The gear room at the top of a robot's wrist is open, so that its mitre gears can be fitted and shimmed. It needs a lid that also serves as the greasing point.

- The room is a 29 mm bore in a flat, machined face.
- Two M4 threads lie in that face, 20 mm to each side of the bore's centre.
- The face is about 37 mm wide and 52 mm long, along the line of the threads. The lid should not overhang it.
- The bore lies 1 mm off the face's middle line. The nearer long edge is 17.7 mm from the line of the threads at the bore, and rounds in to 17.1 mm at 15 mm along and 16.1 mm at 20 mm along, toward both ends.
- Nothing in the room comes within 10 mm of the face.
- Grease must stay in at slight pressure, with liquid sealant on the joint.
- A standard M6 grease nipple goes in the middle.
- Screw heads must not stand out, because cables pass close by.

Production is 1,500 a year, and the lid comes off at each gear adjustment.

This is a small flat lid with a round spigot, so I mill it from 6061 flat bar on both sides and paint it. A casting would need the same cuts.

The outline is 34 by 52 mm with 14 mm corners. A width of 35 mm with 11 mm corners would be a little too full: toward both ends of the nearer long edge it would overhang the face by up to 0.5 mm. This outline reaches 17.0 mm from the line of the threads at the bore, 16.7 mm at 15 mm along and 14.5 mm at 20 mm along, where the face has 17.7, 17.1 and 16.1 mm, so it stays on the face. The spigot is 3 mm long and 28.97 mm across. It centres the lid in the bore and keeps the sealant from being squeezed into the gears.

The plate is 9 mm thick because of the screws: M4 heads are 4 mm high and lie in counterbores 4.5 deep, which leaves 4.5 mm of metal under them. Between spigot and screw hole there is still a land of over 3 mm for the sealant, and between spigot and long edge one of 2.5 mm.

Plate and spigot together give 12 mm in the middle. The nipple's M6 thread takes 10 of them, and its drilling goes through into the gear room.

The model, in FreeCAD:

```python
"""Tower cap, the lid of the gear room. z runs out from the machined face round the room, and the screws lie along y."""

import FreeCAD as App
import Part
from FreeCAD import Vector

SLIP = 0.03
PITCH = {3: 0.5, 4: 0.7, 5: 0.8, 6: 1, 8: 1.25, 10: 1.5, 12: 1.75}
CLEAR = {3: 3.4, 4: 4.5, 5: 5.5, 6: 6.6, 8: 9, 10: 11, 12: 13.5, 16: 18}
SINK_D = {3: 6.5, 4: 8, 5: 10, 6: 11, 8: 15, 10: 18, 12: 20}
MITRE_BORE = 29
TOWER_CAP_T = 9


def rod(at, d, length):
    return Part.makeCylinder(d / 2, length, at)


def tapped(at, m, depth):
    """Tapped holes, drilled three pitches deeper than their thread."""
    pitch = PITCH[m]
    core, deep = round((m - pitch) * 20 + 0.01) / 20, depth + 3 * pitch
    return [rod(at - Vector(0, 0, depth), m, depth), rod(at - Vector(0, 0, deep), core, deep)]


def screw_holes(points, m, depth, sink):
    """Clearance holes below the seats of screw heads, which lie sunk by so much."""
    counterbores = [rod(p, SINK_D[m], sink) for p in points]
    return counterbores + [rod(p - Vector(0, 0, depth + 1), CLEAR[m], depth + 1) for p in points]


TOWER_CAP_SCREWS = [Vector(0, y, 4.5) for y in (-20, 20)]

# outline
cap = Part.makeBox(34, 52, TOWER_CAP_T, Vector(-17, -26, 0))
corners = [e for e in cap.Edges if e.BoundBox.ZLength > TOWER_CAP_T / 2]
cap = cap.makeFillet(14, corners)

# spigot
cap = cap.fuse(rod(Vector(0, 0, -3), MITRE_BORE - SLIP, 3)).removeSplitter()

# screws
for tool in screw_holes(TOWER_CAP_SCREWS, 4, 4.5, sink=TOWER_CAP_T - 4.5):
    cap = cap.cut(tool)

# grease nipple
for tool in tapped(Vector(0, 0, TOWER_CAP_T), 6, 10):
    cap = cap.cut(tool)

result = cap.removeSplitter()
Part.show(result)
```
